This cover closes a hobby servo's gearbox and fixes the servo to a model's frame. Heights are from the servo's underside, x from the body's middle toward the motor.

- It lands on the gear deck at z 26.8, where the body is 40.7 x 20.5 mm. A spigot on the deck, 9.06 mm in radius round the output, centres it, and two at the motor end, reaching x 18.36 and y ±8.26, stop it turning. Its rim squeezes a gasket of 0.9 mm cord, laid 1 mm in from the body's edge.
- Output at x -10: a 10 x 2.5 mm bearing from z 35.5, a 6 x 0.8 mm O-ring directly above it, then the 6 mm shaft. The bearing pushes sideways with up to 370 N.
- Output gear: 17.6 mm across, top at z 32.4. Its dog, at radius 5.2 to 7.5, 2 mm wide and up to z 35.0, must be stopped 95 degrees either side of -x, at 310 N.
- Two bushes, 5.04 mm over the knurl and 1.6 long, from z 35.5 at x 1.25 and 10.25, for 2 mm pins that reach up to z 37.1.
- The other gears turn on those pins and end at z 35.35. At x 1.25 the widest in the cover is 14.5 mm across, from z 32.85 to 35.05; at x 10.25 it is 15.1 mm across up to z 28.05, with a 9.6 mm hub up to z 32.4.
- Four 2 mm thread-forming screws come from below at x ±17.8, y ±7.7, ending at z 33.1.
- Frame: face at z 27.1, 4.3 mm holes on 49.5 x 10 mm.

Mud and spray; a label goes on top. We need 100,000 yearly.

One piece has to hold a bearing, two bushes, four screw threads, two stops and the fixing ears. Injection moulding in PA6-GF30 forms all of that in one shot, and the glass carries the load: 370 N on the 10 x 2.2 mm of seat behind its lead-in is 17 MPa.

The mould parts at the underside of the ears, and the main walls have 0.5 degree draft. The room round the output gear has a 9.05 mm radius at its mouth, a push fit on the deck's spigot, and leaves 0.2 mm at the top of the teeth after draft.

The bearing seat is 0.03 mm under size for a press. A 7.3 mm pocket above it squeezes the O-ring. A 1.5 mm web ties the bearing's boss to those of the bushes.

The stop lugs are 3.5 mm thick and meet the dog face to face over 2.2 x 2.3 mm, at 61 MPa. Each is cored, so the surface above shows no sink. The ears are 2.8 mm thick, each with a tapered rib. Pilot holes of 1.6 mm, 7.5 deep, take the screws. The label has a 0.3 mm recess.

The part in CadQuery (millimetres):

```python
"""Top cover."""

import math
import cadquery as cq

LENGTH, WIDTH, CORNER_R = 40.7, 20.5, 0.8
TOP_SEAM_Z = 26.8
SHOULDER_Z = 36.0
DRAFT, EDGE_R, LEAD_IN = 0.5, 0.2, 0.3
BREAK, INSIDE_R = 0.1, 0.3  # edges of small pieces, and inside corners of the covers
SCREW_X, SCREW_Y, SCREW_BOSS_R = 17.8, 7.7, 2.0  # four case screws
CORNERS = [(sx * SCREW_X, sy * SCREW_Y) for sx in (-1, 1) for sy in (-1, 1)]
SHIFT = 0.4  # profile shift of each pinion, in modules; its wheel has the opposite
MESH_2 = (0.3, 11, 49, -SHIFT)
MESH_4 = (0.5, 11, 34, -SHIFT)
OUTPUT_X = -10.0
MIDDLE_X = OUTPUT_X + MESH_4[0] * (MESH_4[1] + MESH_4[2]) / 2
MOTOR_X = MIDDLE_X + MESH_2[0] * (MESH_2[1] + MESH_2[2]) / 2  # the far pin stands over the motor
WHEEL_1_T, WHEEL_2_T, WHEEL_3_T, OUTPUT_T = 1.0, 1.5, 2.2, 3.9
WHEEL_GAP, END_FLOAT = 0.45, 0.15  # each wheel passes the next by three times what a gear floats
THRUST = 0.3  # a stub stands this far out of its wheel and takes the end thrust
GEAR_1_Z = 24.8
WHEEL_1_Z = GEAR_1_Z + THRUST
WHEEL_2_Z = WHEEL_1_Z + WHEEL_1_T + WHEEL_GAP
GEAR_3_Z = WHEEL_2_Z + WHEEL_2_T + WHEEL_GAP  # the output's teeth start here too
WHEEL_3_Z = GEAR_3_Z + OUTPUT_T + WHEEL_GAP
GEARS_TOP_Z = WHEEL_3_Z + WHEEL_3_T + THRUST
PIN_D = 2.0
PIN_END = 0.2
HEAD_BUSH = (5.0, 2.02)
BUSH_L = 1.6
BEARING_D = 10.0
BEARING_T = 2.5
UPPER_BEARING_Z = GEARS_TOP_Z + END_FLOAT
PLASTIC_PRESS = 0.03
SEAL_POCKET_D = 7.3
SEAL_POCKET_T = 0.95
SEAL_Z, SHAFT_HOLE = UPPER_BEARING_Z + BEARING_T, 6.2
DOG_R = (5.2, 7.5)
DOG_W = 2.0
STOP_ANGLE = 95
PLATFORM_R, PLATFORM_END_X, PLATFORM_Z, PLATFORM_CHAMFER = 9.5, 19.5, 38.2, 0.7
RAMP_TOP_X, RAMP_FOOT_X, STEP_Z, FOOT_BLEND = 13.8, 15.7, 36.8, 0.3
OUTER_RING_D, OUTER_RING_Z, TOP_RING_D, TOP_Z = 13.8, 38.7, 11.0, 39.5
LABEL_X, RECESS_L, RECESS_W, RECESS_R, RECESS_T = 5.1, 15.5, 15.0, 1.5, 0.3
NOTCH_R = 1.0
NOTCH_X = -2.1
EARS_L, EAR_W, EAR_R, EAR_Z, EAR_T = 54.4, 18.5, 1.5, 27.1, 2.8
EAR_HOLE, EAR_PITCH_X, EAR_PITCH_Y, EAR_SLOT, SLOT_BLEND = 4.3, 49.5, 10.0, 3.0, 0.8
RIB_T, RIB_Z = 1.0, 31.4
TOP_WALL, LOW_CEILING_Z, CEILING_Z, VAULT_R, VAULT_END_X = 2.0, 34.8, 36.8, 7.8, 14.0
GEAR_ROOM_R, BEARING_BOSS_D, BUSH_BOSS_D = 9.05, 12.4, 7.2
WEB_T, PILOT_D, PILOT_L = 1.5, 1.6, 7.5
LUG_T, LUG_Z, LUG_CORE_D, LUG_CORE_R = 3.5, 32.8, 1.4, 7.0
SCREW_D = 2.0


def level(z, x=0):
    return cq.Workplane("XY", origin=(x, 0, z))


def corner_pads(radius, reach=4.0):
    """A pad at each case screw: round about the screw, and running out past the corner of the case."""
    off = reach / 2
    centres = [(x + math.copysign(off, x), y + math.copysign(off, y)) for x, y in CORNERS]
    side = 2 * radius + reach
    return cq.Sketch().push(centres).rect(side, side).reset().vertices().fillet(radius).reset()


def platform_outline(z, radius, end_x):
    """Round about the output, square at the motor end."""
    return (
        level(z)
        .moveTo(OUTPUT_X, radius)
        .threePointArc((OUTPUT_X - radius, 0), (OUTPUT_X, -radius))
        .lineTo(end_x, -radius)
        .lineTo(end_x, radius)
        .close()
    )


def seat(x, radius, depth, end_radius, end_depth):
    """A stepped round seat with a lead-in, going up from the upper bearing level."""
    return (
        cq.Workplane("XZ", origin=(x, 0, UPPER_BEARING_Z))
        .polyline([
            (0, 0),
            (radius + LEAD_IN, 0),
            (radius, LEAD_IN),
            (radius, depth),
            (end_radius, depth),
            (end_radius, end_depth),
            (0, end_depth),
        ])
        .close()
        .revolve(360, (0, 0, 0), (0, 1, 0))
    )


def gear_room():
    """The hollow of the top cover, as its mould's core forms it."""
    low_h = LOW_CEILING_Z - TOP_SEAM_Z
    room_end_x = LENGTH / 2 - TOP_WALL
    room = (
        level(TOP_SEAM_Z, (OUTPUT_X + room_end_x) / 2)
        .rect(room_end_x - OUTPUT_X, WIDTH - 2 * TOP_WALL)
        .extrude(low_h, taper=DRAFT)
        .faces(">Z").edges().fillet(INSIDE_R)
    )
    # bosses of the case screws
    room = room.cut(level(TOP_SEAM_Z).placeSketch(corner_pads(SCREW_BOSS_R)).extrude(low_h, taper=-DRAFT))
    # round room of the output gear
    room = room.union(level(TOP_SEAM_Z, OUTPUT_X).circle(GEAR_ROOM_R).extrude(low_h, taper=DRAFT))
    # vault under the platform
    vault = platform_outline(LOW_CEILING_Z, VAULT_R, VAULT_END_X).extrude(CEILING_Z - LOW_CEILING_Z, taper=2 * DRAFT)
    room = room.union(vault).faces(">Z").edges().fillet(INSIDE_R)

    # bosses of the bearing and the two bushes, tied by a web
    boss_h = CEILING_Z - UPPER_BEARING_Z
    bosses = (
        level(UPPER_BEARING_Z)
        .pushPoints([(OUTPUT_X, 0)]).circle(BEARING_BOSS_D / 2).extrude(boss_h)
        .pushPoints([(MIDDLE_X, 0), (MOTOR_X, 0)]).circle(BUSH_BOSS_D / 2).extrude(boss_h)
        .pushPoints([((MOTOR_X + VAULT_END_X) / 2, 0)]).rect(VAULT_END_X - MOTOR_X, BUSH_BOSS_D).extrude(boss_h)
        .pushPoints([((OUTPUT_X + VAULT_END_X) / 2, 0)]).rect(VAULT_END_X - OUTPUT_X, WEB_T).extrude(boss_h)
    )
    room = room.cut(bosses)

    for side in (-1, 1):  # stop lugs, which the dog meets face to face
        stop = level(LUG_Z, OUTPUT_X).transformed(rotate=(0, 0, side * (180 - STOP_ANGLE)))
        lug_y = -side * (DOG_W + LUG_T) / 2
        lug = (
            stop.pushPoints([((DOG_R[0] + WIDTH / 2) / 2, lug_y)])
            .rect(WIDTH / 2 - DOG_R[0], LUG_T)
            .extrude(CEILING_Z - LUG_Z, taper=-DRAFT)
        )
        # each is cored, so that the platform shows no sink
        core = (
            stop.pushPoints([(LUG_CORE_R, lug_y)])
            .circle(LUG_CORE_D / 2)
            .extrude(CEILING_Z - LUG_Z - INSIDE_R, taper=DRAFT)
        )
        room = room.cut(lug).union(core)

    # bearing seat, and the O-ring's pocket above it
    seat_r = (BEARING_D - PLASTIC_PRESS) / 2
    room = room.union(
        seat(OUTPUT_X, seat_r, BEARING_T, SEAL_POCKET_D / 2, BEARING_T + SEAL_POCKET_T)
    )
    for x in (MIDDLE_X, MOTOR_X):  # bush seats, with room for the pin's tip
        room = room.union(seat(x, HEAD_BUSH[0] / 2, BUSH_L, PIN_D / 2 + EDGE_R, BUSH_L + PIN_END))
    return room


def ears():
    """Both ears, each with a rib and two holes that open to its tip."""
    holes = level(EAR_Z).rarray(EAR_PITCH_X, EAR_PITCH_Y, 2, 2).circle(EAR_HOLE / 2).extrude(EAR_T)
    slots = (
        level(EAR_Z)
        .rarray(EARS_L, EAR_PITCH_Y, 2, 2)
        .rect(EARS_L - EAR_PITCH_X, EAR_SLOT)
        .extrude(EAR_T)
    )
    plate = (
        level(EAR_Z)
        .box(EARS_L, EAR_W, EAR_T, centered=(True, True, False))
        .edges("|Z").fillet(EAR_R)
        .cut(holes.union(slots))
    )
    # each slot is blended into the tip and into its hole
    hole_end_x = EAR_PITCH_X / 2 + math.sqrt((EAR_HOLE / 2) ** 2 - (EAR_SLOT / 2) ** 2)
    for end_x, blend in ((EARS_L / 2, EDGE_R), (hole_end_x, SLOT_BLEND)):
        plate = (
            plate.edges("|Z")
            .filter(
                lambda e: math.isclose(abs(e.Center().x), end_x, abs_tol=1e-3)
                and math.isclose(abs(abs(e.Center().y) - EAR_PITCH_Y / 2), EAR_SLOT / 2, abs_tol=1e-3)
            )
            .fillet(blend)
        )
    plate = plate.faces(">Z").edges().fillet(BREAK)

    rib_end, rib_root = EARS_L / 2 - EDGE_R, LENGTH / 2 - EDGE_R
    rib = (
        cq.Workplane("XZ")
        .polyline([(-rib_end, EAR_Z + EAR_T), (rib_end, EAR_Z + EAR_T), (rib_root, RIB_Z), (-rib_root, RIB_Z)])
        .close()
        .extrude(RIB_T / 2, both=True)
    )
    return plate.union(rib)


# skirt
cover = (
    level(TOP_SEAM_Z)
    .placeSketch(cq.Sketch().rect(LENGTH, WIDTH).vertices().fillet(CORNER_R).reset())
    .extrude(SHOULDER_Z - TOP_SEAM_Z, taper=DRAFT)
    .faces(">Z").edges().fillet(EDGE_R)
)

# platform
platform = platform_outline(SHOULDER_Z, PLATFORM_R, PLATFORM_END_X).extrude(PLATFORM_Z - SHOULDER_Z, taper=2 * DRAFT)
cover = cover.union(platform).faces(">Z").edges().chamfer(PLATFORM_CHAMFER)

# ramp and step at the motor end
ramp = (
    cq.Workplane("XZ")
    .polyline([(RAMP_TOP_X, PLATFORM_Z), (RAMP_FOOT_X, STEP_Z), (LENGTH / 2, STEP_Z), (LENGTH / 2, PLATFORM_Z)])
    .close()
    .extrude(WIDTH, both=True)
)
cover = cover.cut(ramp)

# blend at the platform's foot
shoulder = cover.faces("|Z").filter(lambda f: abs(f.Center().z - SHOULDER_Z) < BREAK).val()
cover = cover.newObject(shoulder.innerWires()[0].Edges()).fillet(FOOT_BLEND)

# rings round the shaft
for d, z0, z1 in ((OUTER_RING_D, PLATFORM_Z, OUTER_RING_Z), (TOP_RING_D, OUTER_RING_Z, TOP_Z)):
    ring = level(z0, OUTPUT_X).circle(d / 2).extrude(z1 - z0, taper=4 * DRAFT)
    cover = (
        cover.union(ring)
        .edges("%CIRCLE")
        .filter(lambda e: abs(e.radius() - d / 2) < BREAK)
        .fillet(EDGE_R)
    )

# recess for the label, with its notch
notch = level(PLATFORM_Z - RECESS_T, NOTCH_X).circle(NOTCH_R - EDGE_R / 2).extrude(RECESS_T)
recess = (
    level(PLATFORM_Z - RECESS_T, LABEL_X)
    .box(RECESS_L, RECESS_W, RECESS_T, centered=(True, True, False))
    .edges("|Z").fillet(RECESS_R)
    .union(notch)
)
cover = cover.cut(recess)

cover = cover.union(ears())

cover = cover.cut(gear_room())
cover = cover.cut(level(CEILING_Z, OUTPUT_X).circle(SHAFT_HOLE / 2).extrude(TOP_Z - CEILING_Z))

# pilot holes for the case screws
pilot_end_r = PILOT_D / 2 - PILOT_L * math.tan(math.radians(DRAFT))
for x, y in CORNERS:
    mouth = cq.Vector(x, y, TOP_SEAM_Z)
    cover = cover.cut(cq.Workplane(obj=cq.Solid.makeCone(PILOT_D / 2, pilot_end_r, PILOT_L, mouth)))
    cover = cover.cut(cq.Workplane(obj=cq.Solid.makeCone(SCREW_D / 2, PILOT_D / 2 - BREAK, LEAD_IN, mouth)))

result = cover
```
